Between the flange of a cabinet lock and a painted sheet-steel door, something must keep out dust and splashing water, indoors or under a roof, for the life of the cabinet. The flange is 130 × 31 mm with R11 corners. The lock's body passes through the middle, 108 × 25 mm with R1.5 corners. One screw behind the door draws the flange on with about 830 N, and the lock's depth is set for a flange that ends up 1.1 mm off the door. 100,000 are needed a year.

A flat ring of this outline has about 1,230 mm², so 830 N would press it with only 0.7 MPa. I put a bead 1 mm wide along the outer edge instead. It has about 300 mm² and takes the clamping force first, at up to four times that pressure.

The bead is 1.5 mm thick and the land inside it 1.1 mm. The door flattens the bead by 0.4 mm, or 27%, and then bears on the land, which sets the flange's distance. The bead's inner flank slopes at 30°, so it leaves the mould easily.

The material is solid black EPDM, which stands weather and damp. It is compression moulded, with the mould parting at the flat face under the flange. Outline and opening follow flange and body, so the ring locates itself when it is slipped over the body.

CAD program (CadQuery, mm):

```python
"""Gasket."""

import cadquery as cq

FLANGE_L = 130
FLANGE_W = 31
FLANGE_R = 11
BODY_W = 25
SPIGOT_L = 108
SPIGOT_R = 1.5
GASKET_T, GASKET_LAND, BEAD_W = 1.5, 1.1, 1  # the door flattens the bead along the rim, and then bears on the land


def rounded_rect(width, length, radius):
    return cq.Sketch().rect(width, length).vertices().fillet(radius)


rear = cq.Workplane("XY", origin=(0, 0, -GASKET_T))

opening = rear.placeSketch(rounded_rect(BODY_W, SPIGOT_L, SPIGOT_R)).extrude(GASKET_T)
recess = rear.placeSketch(
    rounded_rect(FLANGE_W - 2 * BEAD_W, FLANGE_L - 2 * BEAD_W, FLANGE_R - BEAD_W)
).extrude(GASKET_T - GASKET_LAND, taper=30)

gasket = (
    rear.placeSketch(rounded_rect(FLANGE_W, FLANGE_L, FLANGE_R))
    .extrude(GASKET_T)
    .cut(opening)
    .cut(recess)
)

result = gasket
```
